- This is the pivot of a pair of hand scissors; it holds the two blades together for life, with no later adjustment.
- Heights are from the plane where the blades meet.
- Upper blade: 0 to 2.7 mm, hole 5.0 mm, must turn freely.
- Lower blade: 0 to -2.7 mm, hole 4.88 mm with a mouth tapering from 5.0 mm over the first 0.3 mm. It must neither turn nor rock on the pivot.
- A wave washer, 5.3 × 8.5 × 0.4 mm, lies on the upper blade and must be held at 0.45 mm high.
- Worst load: 1,700 N of shear at the meeting plane.
- The scissors lie on a table 4.9 mm below that plane and mustn't rest on the pivot.
- Wet sap and damp cloths. 100,000 a year, set by one person with no hand fitting.

One plain diameter, 4.95 mm, goes through both blades, so no step weakens the plane of shear: 1,700 N / 19.2 mm² = 89 MPa. Bending, 1,700 × 1.35 / 11.9 = 193 MPa, is to be tested. It leaves 0.05 mm of play in the upper hole and is 0.07 mm tight in the lower, where it is knurled to stop it turning.

Stainless 304 stands the wet and is soft enough to form cold. It is headed from wire and tumbled; its tail is spread at assembly.

The head is 9 mm across, so it covers the whole 8.5 mm washer, and its underside sits 3.15 mm above the meeting plane, which gives the washer its 0.45 mm. The head is 1.5 mm high, so its top is at 4.65 mm. The handles reach 4.9 mm above the plane, so the scissors turned over lie on them, with the head 0.25 mm clear of the table. A head 2 mm high would end at 5.15 mm, 0.25 mm proud of the handles, and the scissors would rest on it.

The set tail is 6.5 mm across and 1.2 mm high. It ends 3.9 mm below the plane, 1 mm clear of the table.

CAD program (FreeCAD, mm):

```python
"""Rivet."""

import FreeCAD as App
import Part
from FreeCAD import Vector

STRIP = 3.0
FACE_STOCK = 0.3  # ground off the inner face
BLADE_T = STRIP - FACE_STOCK
RUNNING_HOLE = 5.0
WASHER_T = 0.4
LIFT = 0.05  # all that the washer can give: the rivet is set over a feeler of this size between the blades
WASHER_ROOM = WASHER_T + LIFT
PIN_D = RUNNING_HOLE - 0.05  # one size through both blades; knurled and tight in the lower one
HEAD_D, HEAD_H, HEAD_FLAT_D, HEAD_RIM_H, HEAD_R = 9.0, 1.5, 6.2, 0.7, 0.2  # low enough to stay below the handles' faces, at 4.9
DIMPLE_D, DIMPLE_DEPTH = 1.4, 0.3
UPSET_D, UPSET_H, UPSET_R = 6.5, 1.2, 1.0  # the tail, set by orbital riveting so that the pin doesn't swell
HEAD_Z = BLADE_T + WASHER_ROOM
RIVET_TOP = HEAD_Z + HEAD_H
RIVET_BODY = [(PIN_D / 2, -BLADE_T), (PIN_D / 2, HEAD_Z), (HEAD_D / 2, HEAD_Z),
              (HEAD_D / 2, HEAD_Z + HEAD_RIM_H), (HEAD_FLAT_D / 2, RIVET_TOP),
              (DIMPLE_D / 2, RIVET_TOP), (0, RIVET_TOP - DIMPLE_DEPTH)]


def circles(shape):
    """The closed edges, each with its one vertex, which lies on the +x side."""
    return [(e, e.Vertexes[0]) for e in shape.Edges if len(e.Vertexes) == 1]


end = -BLADE_T - UPSET_H
tail = [(0, end), (UPSET_D / 2, end), (UPSET_D / 2, -BLADE_T)]
points = [Vector(x, 0, z) for x, z in tail + RIVET_BODY]
profile = Part.Face(Part.makePolygon(points + points[:1]))
rivet = profile.revolve(Vector(0, 0, 0), Vector(0, 0, 1), 360)
rivet = rivet.makeFillet(UPSET_R, [e for e, v in circles(rivet) if v.X > DIMPLE_D and v.Z < end + 0.01])

# every edge of the head but the dimple's
rivet = rivet.makeFillet(HEAD_R, [e for e, v in circles(rivet) if v.X > DIMPLE_D and v.Z > HEAD_Z - 0.01])

result = rivet
Part.show(result)
```
